- Closes the mains terminal box on a pump motor and carries an hour meter.
- Box rim: 124 × 132 mm outside, with M4 threads 55 mm either side of centre and 59 mm above and below.
- A soft foam gasket, 3 mm thick, lies on the rim and should be squeezed to 2 mm, no further, however hard the screws are tightened.
- Hour meter: centred 34 mm above the middle; body 45 × 22.2 mm, front 50 × 27 mm. It snaps in behind a 4 mm panel.
- If the lid is metal, it needs a bare M4 earth point inside.
- 400 V inside; indoor room air, occasional knocks.
- 1,000 a year, to match a painted cast aluminium box.

To match the box, the lid is gravity die cast in A356 and powder coated. Its 4 mm wall is also the panel thickness that the hour meter's barbs want.

It measures 126 × 134 mm, 1 mm over the box on each side. The middle is raised 5 mm, with its corners notched to leave flat seats for the screw heads. The sides have 3 to 5° of draft.

The gasket can't be crushed, because a 7 mm pad round each screw stands 2 mm below the lid and stops on the box. All four pads are faced in one cut.

The same cut faces a 13 mm boss for the earth screw. Its M4 thread is blind, so the box stays closed, and its face is kept free of paint.

The meter's window is cast undersize and milled to 45.3 × 22.4 mm, since cast walls with draft would give the barbs an uneven edge.

CAD program (OpenSCAD, mm):

```openscad
// Box lid.

$fn = 96;
eps = 0.01;

STOCK = 1;
RIB_DRAFT = 2;
THREAD_PITCH = 0.7;  // M4
CLEAR = 4.5;  // M4
BOX_L = 124;
BOX_H = 132;
BOX_WALL = 4;
LID_T = 4;
LID_DEPTH = 9;
METER_AT = [0, 34];
METER_CUTOUT = [45.3, 22.4, 2];  // DIN 43700
GASKET_ROOM = 2;
LID_PAD_D = 7;
LID_EARTH_AT = [-15, -28];
EARTH_DEPTH = 7;

function corners(width, height) =
    [for (k = [[1, 1], [-1, 1], [-1, -1], [1, -1]]) [k.x * width / 2, k.y * height / 2]];

LID_SCREWS = corners(BOX_L - 14, BOX_H - 14);

// A rounded rectangle extruded from z0 to z1, narrowing by its draft.
module rounded_prism(width, height, r, z0, z1, taper = 0) {
    h = abs(z1 - z0);
    end = r - h * tan(taper);
    hull()
        for (c = corners(width - 2 * r, height - 2 * r))
            translate([c.x, c.y, min(z0, z1)])
                cylinder(h = h, r1 = z1 > z0 ? r : end, r2 = z1 > z0 ? end : r);
}

// A rectangle with its corners notched round the lid screws, its sides moved in by inset.
function notched(width, height, notch, inset = 0) =
    let (
        x = width / 2 - inset,
        y = height / 2 - inset,
        c = 4 + (2 - sqrt(2)) * inset,
        quarter = [[x, y - notch], [x - notch + c, y - notch], [x - notch, y - notch + c], [x - notch, y]],
        half = concat(quarter, [for (i = [3:-1:0]) [-quarter[i].x, quarter[i].y]])
    )
    concat(half, [for (p = half) -p]);

// The notched rectangle has its nominal size at z0; the solid starts lower by root.
module notched_prism(width, height, notch, z0, z1, taper, root = eps) {
    low = notched(width, height, notch, -root * tan(taper));
    high = notched(width, height, notch, (z1 - z0) * tan(taper));
    n = len(low);
    polyhedron(
        points = concat([for (p = low) [p.x, p.y, z0 - root]], [for (p = high) [p.x, p.y, z1]]),
        faces = concat(
            [[for (i = [0:n - 1]) i]],
            [[for (i = [n - 1:-1:0]) n + i]],
            [for (i = [0:n - 1]) let (j = (i + 1) % n) [i, n + i, n + j, j]]
        )
    );
}

// A drafted boss that hangs from z0 down to z1.
module boss(r, z0, z1, taper = RIB_DRAFT) {
    translate([0, 0, z1])
        cylinder(h = z0 - z1 + eps, r1 = r - (z0 - z1) * tan(taper), r2 = r + eps * tan(taper));
}

module rod(d, z0, z1) {
    translate([0, 0, z0]) cylinder(h = z1 - z0, d = d);
}

// A blind thread, drilled two pitches deeper.
module tapped(d, z0, z1) {
    rod(d, z0 - eps, z1);
    rod(d - THREAD_PITCH, z0 - eps, z1 + 2 * THREAD_PITCH);
}

module lid_room() {
    notched_prism(BOX_L - 2 * BOX_WALL - 2, BOX_H - 2 * BOX_WALL - 2, 12, 0, LID_DEPTH - LID_T, 3);
}

module box_lid_casting() {
    difference() {
        union() {
            difference() {
                union() {
                    rounded_prism(BOX_L + 2, BOX_H + 2, 4, 0, LID_T, 3);
                    notched_prism(BOX_L, BOX_H, 13, LID_T, LID_DEPTH, 5);
                }
                lid_room();
            }
            // stops for the gasket
            for (at = LID_SCREWS)
                translate(at) boss(LID_PAD_D / 2, 0, -GASKET_ROOM - STOCK);
            translate(LID_EARTH_AT) boss(6.5, LID_DEPTH - LID_T, -GASKET_ROOM - STOCK);
        }
        translate(METER_AT)
            rounded_prism(METER_CUTOUT[0] - 2 * STOCK, METER_CUTOUT[1] - 2 * STOCK, METER_CUTOUT[2],
                          LID_DEPTH + eps, -eps, RIB_DRAFT);
    }
}

module box_lid() {
    difference() {
        intersection() {
            box_lid_casting();
            rod(400, -GASKET_ROOM, LID_DEPTH + eps);
        }
        for (at = LID_SCREWS)
            translate(at) rod(CLEAR, -GASKET_ROOM - eps, LID_DEPTH + eps);
        translate(METER_AT)
            rounded_prism(METER_CUTOUT[0], METER_CUTOUT[1], METER_CUTOUT[2], -eps, LID_DEPTH + eps);
        translate(LID_EARTH_AT) tapped(4, -GASKET_ROOM, EARTH_DEPTH - GASKET_ROOM);
    }
}

box_lid();
```
